A sample unit is drawn into its bay by a handle whose 3 mm steel side plate has a cam slot, 6 mm wide, that runs on a fixed pin. The pin stands on the inner face of a 2 mm sheet wall, over a 4.5 mm hole that can be reached from outside. Measured from the same face, the slotted plate lies between 15 and 18 mm, and the unit's case slides past at 20 mm. The hand may pull with 50 N at 33 mm from the handle's pivot while the cam moves 6.6 mm a radian; that makes 250 N, shared by two pins. The slot rubs on the pin at every exchange, and spills reach it. Four pins in each of 600 instruments make 2,400 a year.

The cam slot bears on the pin 15 to 18 mm from the wall, so the pin is a small cantilever that also has to resist wear and water. It is turned from stainless 303, which machines freely and needs no coating that the slot would rub off.

- The tip is 5 mm in diameter, which gives it 1 mm of play in the 6 mm slot. It keeps that diameter up to 18 mm, level with the plate's far side, and ends at 18.5 mm, 1.5 mm short of the passing case.
- The first 8 mm are 10 mm thick. An M4 thread in a 5 mm pin would leave only 0.5 mm of wall; here it leaves 3 mm.
- The thick foot also shortens the lever on the thin part to 8.5 mm: 125 N x 8.5 mm / 12.3 mm³ = 87 MPa, well within this steel.
- An M4 x 6 screw reaches 4 mm past the 2 mm wall; the thread is 5.2 mm deep, so the screw clamps before it bottoms.
- A 0.5 mm chamfer breaks the edge of the tip.

CAD program (FreeCAD, mm):

```python
"""Lock pin."""

import FreeCAD as App
import Part
from FreeCAD import Vector

M4 = 4
M4_CORE = 3.3
PIN_D = 5


def spun(points):
    """Revolves an outline of (radius, z) about the z axis."""
    corners = [Vector(r, 0, z) for r, z in points]
    section = Part.Face(Part.makePolygon(corners + corners[:1]))
    return section.revolve(Vector(0, 0, 0), Vector(0, 0, 1), 360)


def tapped_end(piece, outline, threaded, drilled):
    """A blind M4 hole in the lower end of a turned piece."""
    for d, depth in ((M4, threaded), (M4_CORE, drilled)):
        piece = piece.cut(Part.makeCylinder(d / 2, depth, Vector(0, 0, outline[0][1])))
    return piece


LOCK_PIN, LOCK_PIN_HOLE = [(0, 0), (4.7, 0), (5, 0.3), (5, 8), (PIN_D / 2, 8), (PIN_D / 2, 18), (2, 18.5), (0, 18.5)], (5.2, 6.4)

pin = spun(LOCK_PIN)
pin = tapped_end(pin, LOCK_PIN, *LOCK_PIN_HOLE)

result = pin
Part.show(result)
```
